Two cams in each wafer box's door, 60,000 a year, turn a key's movement into the stroke of latch arms above and below. The key's head, 13 × 4, enters upright through a 14 × 5.3 opening and turns 90°, clockwise to unlatch, with up to 1.7 N m; each arm's 5 mm pin must travel fully from 27 to 17 mm from the axis despite the key's play, and a push on an arm must not turn the cam. Inward from the door's face, the cover ends at 3, the acetal arms' undersides lie at 7.8, their pins end at 11.1, and a polycarbonate bearing of 21.5 bore runs from 11.2 to 18; an acetal leaf, 37 from the axis to its right or left, has a nose that reaches to 32.3, yields by 1.7 and holds both end positions, at −20 to 60 °C without grease.

Two arms need their full 10 mm from a key that fits loosely. In a 14 × 5.3 socket the 13 × 4 head turns 5.8° freely, so the cam may stop that far short. Its two spiral slots therefore keep a constant radius, 27 and 17, for 7° at their ends. There a push on a pin points at the axis and cannot turn the cam.

The cam is a disc 68 across and 3 thick, injection moulded in glass-filled PBT: stiff, and unlike the acetal and polycarbonate that rub on it dry. The slots are 5.4 wide, 0.2 of play a side, and their ends are the stops.

Notches 1.2 deep reach about 11° to each side, more than the key's play, so the leaf's nose still finds them. There are four, since the leaf may stand right or left.

At 1.7 N m the key presses each end of the socket with 1.7 / 0.0125 = 136 N, so a boss with walls 2.75 thick at the disc surrounds it. The 21 mm journal is hollow, with 2 mm walls.

CAD program (CadQuery, mm):

```python
"""Cam. Drawn latched. Both ends of a slot dwell, so that no push on a tip turns it and a key with play still gives the whole stroke.
The detent's notches are wider than that play.
z = 0 is the disc's inner face, 11.1 inward from the door's face; z points outward, and y is upright."""

import math

import cadquery as cq

DRAFT = 0.6
FIT = 0.2
KEY_SLOT = (14, 5.3)
LEAD_IN = 1
SKIN = 3
CAM_Z, CAM_T, CAM_R, JOURNAL_D, FOLLOWER_D, THROW, STROKE, DWELL, KEY_TURN = -11.1, 3, 34, 21, 5, 27, 10, 7, 90
JOURNAL_L = 5
DETENT_DEPTH = 1.2
DETENT_R = 35


def polar(radius, angle):
    return radius * math.cos(math.radians(angle)), radius * math.sin(math.radians(angle))


def drafted(length):
    """How far a drafted wall leans over this length."""
    return length * math.tan(math.radians(DRAFT))


drawn_in = polar(THROW - STROKE, 90 + KEY_TURN - DWELL)
slot = (
    cq.Workplane("XY")
    .moveTo(*polar(THROW, 90))
    .threePointArc(polar(THROW, 90 + DWELL / 2), polar(THROW, 90 + DWELL))
    .tangentArcPoint(drawn_in, relative=False)
    .threePointArc(polar(THROW - STROKE, 90 + KEY_TURN - DWELL / 2), polar(THROW - STROKE, 90 + KEY_TURN))
    .wire()
    .offset2D(FOLLOWER_D / 2 + FIT)
    .extrude(CAM_T)
)
slot = (
    slot.edges("|Z")
    .edges(cq.selectors.NearestToPointSelector((drawn_in[0] - FOLLOWER_D / 2, drawn_in[1], CAM_T / 2)))
    .fillet(1.5)
)

detents = (
    cq.Workplane("XY")
    .polarArray(CAM_R - DETENT_DEPTH + DETENT_R, 0, 360, 360 // KEY_TURN)
    .circle(DETENT_R)
    .extrude(CAM_T)
)

journal = (
    cq.Workplane("XZ")
    .polyline([
        (JOURNAL_D / 2 - 2, 0),
        (JOURNAL_D / 2, 0),
        (JOURNAL_D / 2 - drafted(JOURNAL_L), -JOURNAL_L),
        (JOURNAL_D / 2 - 2 + drafted(JOURNAL_L), -JOURNAL_L),
    ])
    .close()
    .revolve(360, (0, 0, 0), (0, 1, 0))
)

# socket for the port's key (SEMI E62), with a lead-in
height = -SKIN - 0.3 - CAM_Z
socket = (
    cq.Workplane("XY")
    .placeSketch(cq.Sketch().rect(KEY_SLOT[1] + 5.5, KEY_SLOT[0] + 5.5).vertices().fillet(2))
    .extrude(height, taper=DRAFT)
)
key = (
    cq.Workplane("XY")
    .rect(KEY_SLOT[1], KEY_SLOT[0])
    .workplane(offset=height)
    .rect(KEY_SLOT[1] + 2 * drafted(height), KEY_SLOT[0] + 2 * drafted(height))
    .loft(ruled=True)
)
lead_in = (
    cq.Workplane("XY", origin=(0, 0, height - LEAD_IN))
    .rect(KEY_SLOT[1], KEY_SLOT[0])
    .workplane(offset=LEAD_IN)
    .rect(KEY_SLOT[1] + 2 * LEAD_IN, KEY_SLOT[0] + 2 * LEAD_IN)
    .loft(ruled=True)
)

result = (
    cq.Workplane("XY")
    .circle(CAM_R)
    .extrude(CAM_T)
    .cut(slot)
    .cut(slot.rotate((0, 0, 0), (0, 0, 1), 180))
    .cut(detents)
    .union(journal)
    .union(socket)
    .cut(key)
    .cut(lead_in)
)
```
